A boat's radio mast is set to height by hand over 250 mm, and this is its sliding member. It runs in a fixed tube of 26 mm bore, which stands on a drained floor and is 635 mm deep; a clamp above that, bored 25.46 mm, ends 673 mm over the floor. With the mast right down, the antenna's bracket grips the member from 721 to 795 mm above the floor with clamps made for 25.4 mm tube, and a push-in plug closes its top. Antenna and sea put about 30 N sideways, up to 0.68 m above the clamp. Salt spray, sun, and 24 boats a year.

The clamps fix the outside at 25.4 mm; wall, length and surface are open. Drawn 6061-T6 tube comes in this size, so the part is only sawn to length.

A 2 mm wall gives 800 mm³ of section modulus. The worst load, 30 N x 0.68 m = 20 N·m, then makes about 26 MPa, roughly a tenth of the yield.

I make it 827 mm long. Right down it stands on the floor, which gives the lowest position without a stop of its own, and 32 mm is left above the bracket for the plug. Raised by 250 mm, 385 mm still lies in the fixed tube, so the 0.6 mm of play between the tubes hardly tilts the mast. It has no holes, which would weaken it or catch in the clamp. The surface stays bare, so the crew should rinse it, since it slides in another aluminium tube in salt.

CAD program (CadQuery, mm):

```python
"""Upper tube, drawn raised by 100 mm: its foot is at z = 605.2, and the floor on which it stands when right down is at z = 505.2."""

import cadquery as cq

BED = 0.15  # sealant or glue between a shell and what sits on it
DECK_WALL = 3.8
DRAFT = 1.2  # of all upright walls
SEAM_Z = 657
SEAM_GAP = 3.2  # takes up what the two shells differ by
SEAM_STEP = DECK_WALL + SEAM_GAP
MAST_Y, SADDLE_Z, SADDLE_OUT = -382, 565, 37
SADDLE = (56, 130)
SADDLE_FLOOR = 6
UPPER_TUBE = (25.4, 2)
UPPER_TOP = 1432
MAST_TRAVEL = (-100, 150)

TRANSOM = cq.Location((-SEAM_STEP, 0, SEAM_Z), (0, 1, 0), DRAFT)  # x looks aft out of the hull's transom
SADDLE_AT = TRANSOM * cq.Location((BED, MAST_Y, SADDLE_Z - SEAM_Z))
SADDLE_AXIS = cq.Location((SADDLE_OUT, 0, 0), (0, 1, 0), -DRAFT)  # upright again
MAST_FOOT = (SADDLE_AT * SADDLE_AXIS).toTuple()[0][2] - SADDLE[1] / 2 + SADDLE_FLOOR
d, wall = UPPER_TUBE
z0 = MAST_FOOT - MAST_TRAVEL[0]
z1 = UPPER_TOP

tube = (
    cq.Workplane("XY", origin=(0, 0, z0))
    .circle(d / 2)
    .circle(d / 2 - wall)
    .extrude(z1 - z0)
)

result = tube
```
